This piece carries a carbon propeller on a brushless motor's rotating bell.

Heights are from the bell's flat top:
- The shaft's head stands up in the middle, 12 mm across and 2 high, and is the centring datum.
- The bell has four M3 threads on a 20 mm circle, at 45° to the propeller's pin holes.
- The propeller's hub is 30 across and 15 thick, with a bore of 8.1 and two 3.2 mm holes 20 apart.
- An M8 nut on a 1.6 mm washer holds it, tightened to 5 N m. It must stay tight on motors of either hand.
- Thrust is 90 N, away from the motor on half of them. Torque reaches 2.6 N m, speed 6,200 rpm.
- Propellers are changed in the field.

We need 160 a year.

Everything here must run true to one axis, so I turn the piece from 7075-T6: a 28 mm flange, 10 high, with an 8 mm stud in one piece with it.

A 12 mm recess centres on the shaft's head. It is 2.5 deep for a head of 2, so the flange seats on the bell. Four pockets, open at the rim, sink the M3 heads below the propeller's seat and leave a 4 mm foot under them.

Two pressed 3 mm pins take the torque: 2.6 N m / 20 mm = 130 N each. The nut only clamps.

At 5 N m the nut pulls about 3.1 kN. The 6.3 mm relief behind the thread sees 100 MPa. At the cross hole for a nylon locking pellet about 22 mm² is left, so even the full pull gives only 140 MPa. The pellet locks the nut for both hands. Below the relief, 11 mm of plain stud centres the propeller.

CAD program (build123d, mm):

```python
"""Propeller adapter. Two pins drive the propeller, and a nylon pellet in the stud's thread locks the nut."""

import math
from build123d import *

DOWN = (Align.CENTER, Align.CENTER, Align.MAX)
CUT = Mode.SUBTRACT
CLEAR = {2.5: 2.9, 3: 3.4, 4: 4.5, 5: 5.5}
PIN_PRESS = 0.02
SHAFT_HEAD_D = 12
SHAFT_HEAD_H = 2
ADAPTER_D, ADAPTER_H, ADAPTER_FOOT, ADAPTER_CIRCLE, STUD_D, STUD_L = 28, 10, 4, 20, 8, 25
DRIVE_PINS = [(0, -10), (0, 10)]
PELLET_D = 3
PELLET_DEEP = 4.3
PELLET_Z = 30.5
PROP_HUB_H = 15


def polar(r, angle):
    return (r * math.cos(math.radians(angle)), r * math.sin(math.radians(angle)))


def ring_of(circle, count, start=45):
    return [polar(circle / 2, start + 360 * k / count) for k in range(count)]


def half_section(outside, inside=None):
    """The sketch of a turned piece. Points are (radius, z), rising; (radius, z, r) is reached by a convex arc."""
    inside = inside or [(0, outside[0][1]), (0, outside[-1][1])]
    points = [*outside, *inside[::-1], outside[0]]
    with BuildSketch(Plane.XZ) as sketch:
        with BuildLine():
            for a, b in zip(points, points[1:]):
                if math.dist(a[:2], b[:2]) > 1e-6:
                    RadiusArc(a[:2], b[:2], -b[2]) if len(b) > 2 else Line(a[:2], b[:2])
        make_face()
    return sketch.sketch


def hole(d, depth):
    """A hole from each current location, against its z."""
    Cylinder(d / 2, depth, align=DOWN, mode=CUT)


def blind(d, depth):
    """A drilled hole, with the drill's point beyond its depth."""
    hole(d, depth)
    with Locations((0, 0, -depth)):
        Cone(0, d / 2, 0.3 * d, align=DOWN, mode=CUT)


def facing(at, way):
    return Plane(at, z_dir=way).location


STUD_END, STUD_NECK = ADAPTER_H + STUD_L, ADAPTER_H + PROP_HUB_H - 4
ADAPTER_OUT = [(ADAPTER_D / 2, 0), (ADAPTER_D / 2, ADAPTER_H - 0.5), (ADAPTER_D / 2 - 0.5, ADAPTER_H), (STUD_D / 2, ADAPTER_H), (STUD_D / 2, STUD_NECK), (3.15, STUD_NECK),
               (3.15, STUD_NECK + 2.5), (STUD_D / 2, STUD_NECK + 2.5), (STUD_D / 2, STUD_END - 0.9), (3.1, STUD_END)]
ADAPTER_IN = [(SHAFT_HEAD_D / 2, 0), (SHAFT_HEAD_D / 2, SHAFT_HEAD_H + 0.5), (0, SHAFT_HEAD_H + 0.5), (0, STUD_END)]

with BuildPart() as part:
    revolve(half_section(ADAPTER_OUT, ADAPTER_IN), Axis.Z)
    with BuildSketch(Plane.XY.offset(ADAPTER_FOOT)):
        with PolarLocations(ADAPTER_CIRCLE / 2 + 5, 4, start_angle=45):
            SlotCenterToCenter(10, 7)
    extrude(amount=ADAPTER_H, mode=CUT)
    with Locations(*[(x, y, ADAPTER_FOOT) for x, y in ring_of(ADAPTER_CIRCLE, 4)]):
        hole(CLEAR[3], ADAPTER_FOOT)
    with Locations(*[(x, y, ADAPTER_H) for x, y in DRIVE_PINS]):
        hole(3 - PIN_PRESS, ADAPTER_H)
    with Locations(facing((STUD_D / 2, 0, PELLET_Z), (1, 0, 0))):
        blind(PELLET_D, PELLET_DEEP)

result = part.part
```
